The retainer closes the bearing housing of a prosthetic ankle's screw actuator and doubles as its brake face. Heights are from that face, upward. The housing's end stands on it, 28.57 mm across for the first 2.3 mm, with an M30 x 1 thread from 2.3 to 8.6 mm. Inside the housing the rotating nut has a 26 mm flange, which hovers 0.06 mm above the face. When the user loads the forefoot, the flange is pulled down with 3.86 kN and must lock by friction. Below, a stator starts 3.9 mm under the face. The nut carries magnets 21.5 mm across, and must come out with them on. A motor cap of 33 mm bore, with room for 36.6 mm at its lower 1.5 mm, is clamped round the outside. Make 1,000 a year.

The same flat face seats the housing's end and stops the nut's flange. The 0.06 mm gap therefore does not depend on the retainer's own length. Face, thread and pilot are turned in one chucking so that they run true to each other.

The bore is 22 mm, enough to pass the 21.5 mm magnets. It leaves a brake ring from 22 to 26 mm: 3,860 N / 151 mm² = 26 MPa. Tempered 42CrMo4, nickel plated, bears that on a face that must stay flat, with 3.7 mm of metal beneath.

The thread engages over 4.6 mm. Beside its relief the wall is 1.3 mm thick, and the pull alone gives it 29 MPa. The flange presses 3.8 mm inside this wall, so it bends as well: 3,860 N x 3.8 mm / 99 mm of girth = 148 N mm per mm, or 500 MPa if the wall took it all. The 3.7 mm ring under the face takes about half, which leaves some 280 MPa in the wall, pull included. Tempered 42CrMo4 yields at 650 MPa or more. A 28.6 mm pilot below the thread does the centring, which a thread cannot do well.

The outside is 32.97 mm, to guide the motor cap. A 36 mm lip at the foot stops the cap and has two flats, 34 mm apart, for a spanner.

The part in build123d (millimetres):

```python
"""Retainer. Its bore passes over the rotor's magnets, so that it and the nut can be changed.
z runs upward from the axis of the pin that the actuator hangs on; the brake face lies at z = -26.06."""

from build123d import *

TOP_THREAD = 30
TOP_THREAD_Z = -17.5
TOP_PILOT = 28.6
PILOT_Z = -24.2
PILOT_PLAY = 0.03
FLANGE_Z = (-23, -26)
LOCK_GAP = 0.06
LOCK_Z = FLANGE_Z[1] - LOCK_GAP
RETAINER_D, RETAINER_LIP_D, RETAINER_LIP_Z, RETAINER_BORE, RETAINER_FLATS, RETAINER_RELIEF = 33, 36, -28.5, 22, 34, 1.6
STATOR_Z = -30


def half_section(points, corners=(), radius=0):
    """A closed outline of (radius, z), to be revolved about z; the corners are rounded."""
    with BuildSketch(Plane.XZ) as section:
        Polygon(*points, align=None)
        for corner in corners:
            fillet(section.vertices().sort_by_distance((*corner, 0))[0], radius)
    return section.sketch


RETAINER_TOP, RETAINER_THREAD_END = TOP_THREAD_Z - 0.5, PILOT_Z + RETAINER_RELIEF


def retainer_profile():
    r, thread, pilot, top = (RETAINER_D - PILOT_PLAY) / 2, TOP_THREAD / 2, TOP_PILOT / 2, RETAINER_TOP
    return [(RETAINER_BORE / 2, STATOR_Z + 0.2), (RETAINER_LIP_D / 2, STATOR_Z + 0.2), (RETAINER_LIP_D / 2, RETAINER_LIP_Z), (r, RETAINER_LIP_Z), (r, top - 0.4), (r - 0.4, top),
            (thread, top), (thread, RETAINER_THREAD_END), (thread + 0.15, RETAINER_THREAD_END), (thread + 0.15, PILOT_Z), (pilot, PILOT_Z), (pilot, LOCK_Z), (RETAINER_BORE / 2, LOCK_Z)]


with BuildPart() as retainer:
    revolve(half_section(retainer_profile()), Axis.Z)
    with Locations(*[(side * (RETAINER_FLATS / 2 + 2), 0, STATOR_Z) for side in (-1, 1)]):
        Box(4, 30, 2 * (RETAINER_LIP_Z - STATOR_Z), mode=Mode.SUBTRACT)

result = retainer.part
```
